Design the open propeller of an underwater vehicle's thruster. It slips over a rotor from the tail. The datum is the rotor's 52 mm shoulder, and distances run tailward.
- Rotor: 47.95 mm diameter to 12 mm, then 46.95 mm.
- A 2 × 2 × 10 mm key is centred at 6 mm, its top at 24.9 mm radius.
- Three blind pockets for M2.5 screw tips lie at 3.5 mm, evenly spaced, with floors at 22.9 mm radius. The key is 60° from the nearest pocket.
- A tail cone butts against the hub at 19 mm.
- Blades must stay within a 170 mm circle.
- Thrust is 137 N ahead and 88 N astern, from 3 N m at 2,000 r/min. A jam gives 5.2 N m.
- Seawater, weed and the odd knock.
- 350 a year, with some money for tooling but little for labour on each.

Ideal power for 137 N falls as the disc grows. At 152 mm it is 263 W, against 628 W at the shaft, and 9 mm stays clear all round. I use three blades with 130 mm pitch, swept back 32° at the tip.

Each blade pushes about 46 N ahead. With its share of torque, the root bends under some 47 N at 27 mm, on a section 21 mm wide and 4.1 mm thick: about 50 MPa. Investment-cast 316 takes that and the knocks, and one wax mould replaces the milling. Edges of 0.6 mm radius and 1.2 mm root fillets suit the casting.

The hub is 52 mm across, bored 48 mm for 12.2 mm and then 47 mm, so it fits one way round only. The shoulder takes the thrust ahead, and three radial screws hold it astern. The keyway is broached right through to 25.1 mm radius, between two blades, and leaves 0.9 mm of hub outside it.

The part in CadQuery (millimetres):

```python
"""Propeller."""

import math
import cadquery as cq

HUB_D, HUB_L = 52, 19
PROPELLER_D, BLADES, PITCH = 152, 3, 130
BLADE_EDGE_R, BLADE_ROOT_R = 0.6, 1.2
BLADE_SECTIONS = [  # radius, skew angle, mid-chord from the hub's front face, chord, thickness
    (22, 0, 9.2, 20, 4.4),
    (30, 2.5, 9, 22.5, 3.8),
    (38, 6, 9.2, 25, 3.3),
    (46, 10, 10, 26, 2.9),
    (54, 15, 11.5, 26, 2.5),
    (62, 20.5, 13.2, 24.5, 2.1),
    (68, 25.3, 14.7, 21, 1.8),
    (72, 28.7, 15.7, 16.5, 1.6),
    (74.6, 31, 16.4, 10, 1.5),
    (PROPELLER_D / 2, 32.2, 16.8, 3.5, 1.4),
]
SET_SCREW_D = 2.5
SET_SCREW_L = 4
SET_SCREW_FROM_SEAM = 3.5
HUB_SCREW_ANGLE = -12
PLAY = 0.05  # a spigot is this much under its bore, H8/f7
LEAD_IN = 0.3
ROOM = 0.2  # between faces that must not touch
HUB_BORE, HUB_SEAT_D, HUB_SEAT_L = 47, 48, 12  # the step lets the propeller on one way round only
HUB_KEY_W = 2
HUB_KEY_ANGLE = 48
HUB_KEYWAY_W, HUB_KEYWAY_R = HUB_KEY_W + PLAY, 25.1  # a sliding fit, D10


def angles(count, first=0):
    return [first + 360 / count * k for k in range(count)]


def turned(body, angle):
    """The body turned round the propeller's axis."""
    return body.rotate((0, 0, 0), (0, 0, 1), angle)


def blade_place(radius, skew, middle):
    """The place of a blade section drawn on YZ: y along the chord to the leading edge, z toward the flat face."""
    pitch_angle = math.degrees(math.atan(PITCH / (2 * math.pi * radius)))
    return (
        cq.Location((0, 0, 0), (0, 0, 1), -skew)
        * cq.Location((radius, 0, middle))
        * cq.Location((0, 0, 0), (1, 0, 0), -pitch_angle)
    )


def make_blade():
    sections = []
    for radius, skew, middle, chord, thickness in BLADE_SECTIONS:
        flat, rise = chord / 2 - BLADE_EDGE_R, thickness - BLADE_EDGE_R
        back_r = (flat**2 + rise**2 - BLADE_EDGE_R**2) / (2 * (rise - BLADE_EDGE_R))  # tangent to both edges
        x = flat * back_r / (back_r - BLADE_EDGE_R)
        y = back_r - rise - math.sqrt(back_r**2 - x**2)
        section = (
            cq.Workplane("YZ")
            .moveTo(-flat, BLADE_EDGE_R)
            .lineTo(flat, BLADE_EDGE_R)
            .threePointArc((chord / 2, 0), (x, y))
            .threePointArc((0, -rise), (-x, y))
            .threePointArc((-chord / 2, 0), (-flat, BLADE_EDGE_R))
            .close()
        )
        sections.append(section.val().moved(blade_place(radius, skew, middle)))
    return cq.Workplane(obj=cq.Solid.makeLoft(sections))


def bladed_boss(length):
    """The blades on a solid boss, blended in at their roots."""
    blade = make_blade()
    boss = turned(cq.Workplane("XY").circle(HUB_D / 2).extrude(length), 180 / BLADES)
    for angle in angles(BLADES):
        boss = boss.union(turned(blade, angle))

    def is_root(edge):
        middle = edge.positionAt(0.5)
        return edge.geomType() == "BSPLINE" and abs(math.hypot(middle.x, middle.y) - HUB_D / 2) < 0.01

    return boss.edges().filter(is_root).fillet(BLADE_ROOT_R)


bore = cq.Workplane("XY").circle(HUB_BORE / 2).extrude(HUB_L)
seat = cq.Workplane("XY").circle(HUB_SEAT_D / 2).extrude(HUB_SEAT_L + ROOM)
keyway = cq.Workplane("XY").box(HUB_KEYWAY_R, HUB_KEYWAY_W, HUB_L, centered=(False, True, False))
screw_hole = (
    cq.Workplane("YZ", origin=(HUB_D / 2, 0, SET_SCREW_FROM_SEAM))
    .circle(SET_SCREW_D / 2)
    .extrude(-SET_SCREW_L)
)

propeller = (
    bladed_boss(HUB_L)
    .cut(bore)
    .cut(seat)
    .faces("<Z or >Z")
    .edges("%CIRCLE")
    .filter(lambda e: e.radius() < HUB_D / 2 - 1)
    .chamfer(LEAD_IN)
    .cut(turned(keyway, HUB_KEY_ANGLE))
)
for angle in angles(BLADES, HUB_SCREW_ANGLE):
    propeller = propeller.cut(turned(screw_hole, angle))

result = propeller
```
